On a telescopic boom, a hydraulic cylinder beside the tubes pushes the middle tube in and out. This part sits at that tube's front end and passes the force on. We build 60 booms a year.

Datum: the tube's axis at its front end, y sideways, z up. The tube is 120 x 160 mm with 6 mm walls, welded hollow section with its usual tolerance. The cylinder acts at y = -135, z = 0, with 31 kN both ways, through a fork 50 mm square with two M12 threads at z = ±13. Two 8 mm sheave brackets at y = ±20 weld on above the tube and pull back with 31 kN when the cylinder pushes.

A chain runs over the top, its underside at z = 136. A proximity switch looks forward at y = 114, z = -47, and needs steel 5 mm in front of it when the boom is closed. Rubber scrapers and their frames, 152 x 200 mm, go on the front face with four M6 screws at y = ±48, z = ±90. Wet and gritty.

The cylinder pushes 135 mm beside the tube's axis, and the brackets pull back over the tube's middle, so this part has to turn 31 kN x 135 mm = 4.2 kN m into the tube. It does so as a couple between its front and rear edges. With 35 mm plate that is 120 kN, which the tube's roof and floor take edgewise at 120 kN / (2 x 120 x 6 mm) = 83 MPa; with 15 mm it would be 279 kN and 194 MPa, close to the 205 MPa at which S355 yields in shear. Hence 35 mm S355, flame-cut and then drilled in a jig.

The plate surrounds the tube and is 244 mm high, which spreads the force along the wall's height and stays 14 mm under the chain. It tapers out to y = -165 in front of the fork, where two 13.5 mm holes take its bolts. A small lobe on the other side, out to y = 132, is the switch's target.

The window has 1.5 mm of gap a side, for the rough cut and the tube's tolerance. It hangs on the tube's top, and weld closes the rest. Four blind M6 holes, 20 mm deep, hold the scrapers.

The part in FreeCAD (millimetres):

```python
"""Middle collar. x runs forward from its rear face, which lies 35 mm behind the tube's front end."""

import math
import FreeCAD as App
import Part
from FreeCAD import Vector

CLEAR = {3: 3.4, 6: 6.6, 8: 9, 10: 11, 12: 13.5, 16: 17.5, 20: 22}  # ISO 273, medium
RAM_SCREWS = [(0, -13), (0, 13)]
MIDDLE = (120, 160, 160, 2715)
TELE_Y = -135
MIDDLE_COLLAR_T = 35
COLLAR_CORNER = 9
FLAME_GAP, RIM_SCREW_DEPTH = 1.5, 20  # the middle collar's window is flame-cut, and its scrapers' holes are blind
OUTER_RIM = (92, 122)
MIDDLE_RIM_SCREW = (48, 90)
HOME_AT = (114, -47)
SIDES = (-1, 1)


def outline(points):
    """A face through corners (y, z) or (y, z, corner radius)."""
    corners, runs = [Vector(0, p[0], p[1]) for p in points], []
    for k, p in enumerate(points):
        here = corners[k]
        back, ahead = (corners[k - 1] - here).normalize(), (corners[(k + 1) % len(points)] - here).normalize()
        if len(p) > 2 and p[2]:
            half = back.getAngle(ahead) / 2
            reach = p[2] / math.tan(half)
            runs.append((here + back * reach, here + (back + ahead).normalize() * (p[2] / math.sin(half) - p[2]), here + ahead * reach))
        else:
            runs.append((here,))
    edges = []
    for run, following in zip(runs, runs[1:] + runs[:1]):
        if len(run) == 3:
            edges.append(Part.Arc(*run).toShape())
        if (following[0] - run[-1]).Length > 1e-6:
            edges.append(Part.LineSegment(run[-1], following[0]).toShape())
    return Part.Face(Part.Wire(edges))


def drill(points, d, depth=None):
    """Holes square to the front face: right through, or so deep."""
    length = depth or MIDDLE_COLLAR_T
    return [Part.makeCylinder(d / 2, length, Vector(MIDDLE_COLLAR_T, y, z), Vector(-1, 0, 0)) for y, z in points]


def rim_screws(screw, sides=SIDES):
    return [(s * screw[0], end * screw[1]) for s in sides for end in SIDES]


def collar_window(tube, gap):
    y, z = tube[0] / 2 + gap, tube[1] / 2 + gap
    return outline([(s * y, end * z - gap, COLLAR_CORNER) for s, end in ((-1, -1), (1, -1), (1, 1), (-1, 1))])


y, z = OUTER_RIM
# takes the cylinder's push round the tube's mouth to the sheave's ears
collar = outline([(y, -z, 14), (HOME_AT[0] + 18, HOME_AT[1] - 22, 10), (HOME_AT[0] + 18, HOME_AT[1] + 22, 10), (y, z, 14), (-y, z, 14), (TELE_Y - 30, 36, 14), (TELE_Y - 30, -36, 14), (-y, -z, 14)]).extrude(Vector(MIDDLE_COLLAR_T, 0, 0))
collar = collar.cut(collar_window(MIDDLE, FLAME_GAP).extrude(Vector(MIDDLE_COLLAR_T, 0, 0)))
holes = drill([(TELE_Y + y, z) for y, z in RAM_SCREWS], CLEAR[12])
holes += drill(rim_screws(MIDDLE_RIM_SCREW), 6, RIM_SCREW_DEPTH)
collar = collar.cut(holes)

result = collar
Part.show(result)
```
